An emergency stop button stands on a post above a vehicle's deck. The post needs an end at the bottom to hold it to the deck, and one at the top to carry the button's box. One design should serve both.

- The post is 25 mm square steel tube and stands centrally on each end piece.
- The deck has four M5 threads on 40 x 54 mm.
- The box is 68 x 68 mm, with four M5 threads in its floor on the same 40 x 54 mm.
- The top end shouldn't stand out beyond the box.
- People hit the button in a hurry: allow 100 N sideways, 310 mm above the deck.
- Ten pieces a year, two for each vehicle.

Box and deck share one hole pattern, so a single flat plate does both jobs. I make it 68 x 68 mm, the size of the box, with 5 mm corners so that no sharp point stands out. Four 5.5 mm holes on 40 x 54 mm take M5 screws.

The bottom plate decides the thickness. A sideways blow gives 100 x 310 = 31 N m. Along the 40 mm direction the plate tips over its edge, 54 mm from the far pair of screws, which pull with about 570 N. The edge presses back as hard, 21.5 mm from the post's face, and bends the plate there with 12.3 N m. At 4 mm thick and 68 mm wide that is 68 MPa, comfortable for S235.

Along the 54 mm direction the screws stand 14.5 mm off the post's face, which leaves room for their heads beside the weld. The plates are laser cut, need no bending and are welded to the post.

The model, in CadQuery:

```python
"""Stop post plate. One is the post's foot, the other carries the stop button's box."""

import cadquery as cq

CLEAR = {3: 3.4, 4: 4.5, 5: 5.5, 6: 6.6, 8: 9}  # clearance holes for metric screws
STOP_PLATE = (68, 68, 4)
STOP_SCREWS = (40, 54)


def grid_of(across, along, at=(0, 0)):
    """The four corners of a pattern of holes."""
    return [(at[0] + i * across / 2, at[1] + j * along / 2) for j in (-1, 1) for i in (-1, 1)]


plate = (
    cq.Workplane("XY")
    .box(*STOP_PLATE, centered=(True, True, False))
    .edges("|Z")
    .fillet(5)
    .faces(">Z")
    .workplane(origin=(0, 0, 0))
    .pushPoints(grid_of(*STOP_SCREWS))
    .hole(CLEAR[5])
)

result = plate
```
